One knob clamps a desk fan's round front guard, and frees it for steering or cleaning. Sizes in mm, z forward from the face of the guard's hub that the knob presses on.

- Guard's hub: a cup of inner radius 15.6, 5 deep, with a 10.5 bore in its floor.
- Behind the hub's 2 mm floor: a fixed foam washer, 3 thick, squeezed to 2 when the knob is tight.
- Fixed post through that bore: 10.1 diameter, ending at z=5.5. A brass M4 insert, 6 long, lies flush with its end.
- When tight, the pressing face must stand at z=0, however hard the user turns, and the insert must not be drawn out of the post.
- Pull on the knob: 50 N.
- A round label, 21.5 across and 0.25 thick, goes on the front.
- Turned with dry fingers, without tools; 200,000 a year.

Hard turning must end on metal, not on the guard. A sleeve, 14 mm outside at its end, presses the guard. Its 10.8 mm bore passes over the post and is 5.5 mm deep, so its floor locks on the insert just as the sleeve reaches z=0. The insert is then pushed against the floor instead of being drawn out.

The knob is black ABS, moulded round the head of an M4 × 10 hexagon stud. The head keeps the stud from turning, and 3 mm of plastic lies under it. A 50 N pull over its 30 mm² of bearing face is only 1.7 MPa. The stud reaches through the whole insert.

A radius of 15.2 mm leaves 0.4 mm in the cup. The knob is 13 mm high, so 8 mm stands out for the fingers, with 24 flutes for grip. A groove from behind keeps the walls even, and a 22 mm recess takes the label.

CAD program (OpenSCAD, mm):

```openscad
/*
Knob. Moulded round the head of its M4 stud. Its sleeve presses the guard into the foam washer until the bore's floor locks on the post's insert.

The knob is drawn with z = 0 at the sleeve's end, where it presses the guard's hub. SPIDER_FRONT (the washer's seat), POST_TOP,
GRILLE_Z (the back of the guard's hub) and KNOB_Z are heights from the fan head's tilt axis, 24 mm behind that.
*/

$fn = 96;

WALL = 2;
DRAFT = 0.6;
SPIDER_FRONT = 20;
POST_D = 10.2;
POST_TOP = 29.5;
STUD_D = 4;
STUD_L = 10;
FOAM_T = 3;  // EVA washer behind the guard's hub
FOAM_SQUEEZE = 1;
GRILLE_Z = SPIDER_FRONT + FOAM_T - FOAM_SQUEEZE;
KNOB_R = 15.2;
KNOB_H = 13;
FLUTES = 24;
LABEL_D = 21.5;
LABEL_T = 0.25;
KNOB_Z = GRILLE_Z + WALL;
STUD_SEAT = 8.5;
STUD_AF = 7;  // ISO 4017 M4 head
STUD_HEAD = 2.8;
SLOPE = tan(DRAFT);
RIM_FILLET = 1.5;
eps = 0.01;

// A boss or core pin along z: d across at its tip, widening by the draft toward its root.
module peg(d, tip, root) {
    length = abs(root - tip);
    translate([0, 0, tip])
        rotate([root > tip ? 0 : 180, 0, 0])
            cylinder(h = length, r1 = d / 2, r2 = d / 2 + SLOPE * length);
}

// A solid of revolution from [radius, z] corners.
module turned(profile) {
    rotate_extrude() polygon(profile);
}

module stud() {
    cylinder(h = STUD_HEAD, d = STUD_AF / cos(30), $fn = 6);
    translate([0, 0, -STUD_L]) cylinder(h = STUD_L + eps, d = STUD_D);
}

module knob() {
    lean = atan(0.1 / 2.5);  // the rim's wall from vertical
    fillet_x = KNOB_R - 1.6 - RIM_FILLET / cos(lean) + RIM_FILLET * tan(lean);
    fillet_z = KNOB_H - RIM_FILLET;
    steps = 24;
    turned(concat(
        [[0, 0.5], [KNOB_R, 0.5], [KNOB_R - 0.2, KNOB_H - 3.5], [KNOB_R - 1.5, KNOB_H - 2.5]],
        [for (i = [0:steps])
            let (a = lean + (90 - lean) * i / steps)
            [fillet_x + RIM_FILLET * cos(a), fillet_z + RIM_FILLET * sin(a)]],
        [[0, KNOB_H]]
    ));
}

module flutes() {
    for (i = [0:FLUTES - 1])
        rotate([0, 0, (i + 0.5) * 360 / FLUTES])
            translate([KNOB_R + 0.9, 0, 0])
                cylinder(h = KNOB_H, r1 = 1.4, r2 = 1.7);
}

module cavity() {
    turned([
        [0, 0], [KNOB_R - 2.2, 0], [KNOB_R - 2.4, KNOB_H - 4.5], [KNOB_R - 4, KNOB_H - WALL], [0, KNOB_H - WALL]
    ]);
}

module label() {
    translate([0, 0, KNOB_H - LABEL_T]) cylinder(h = LABEL_T + eps, d = LABEL_D + 0.5);
}

difference() {
    union() {
        difference() {
            knob();
            flutes();
            cavity();
        }
        peg(14, 0, KNOB_H - 1);
    }
    peg(POST_D + 0.6, POST_TOP - KNOB_Z, -eps);
    label();
    translate([0, 0, STUD_SEAT]) stud();
}
```
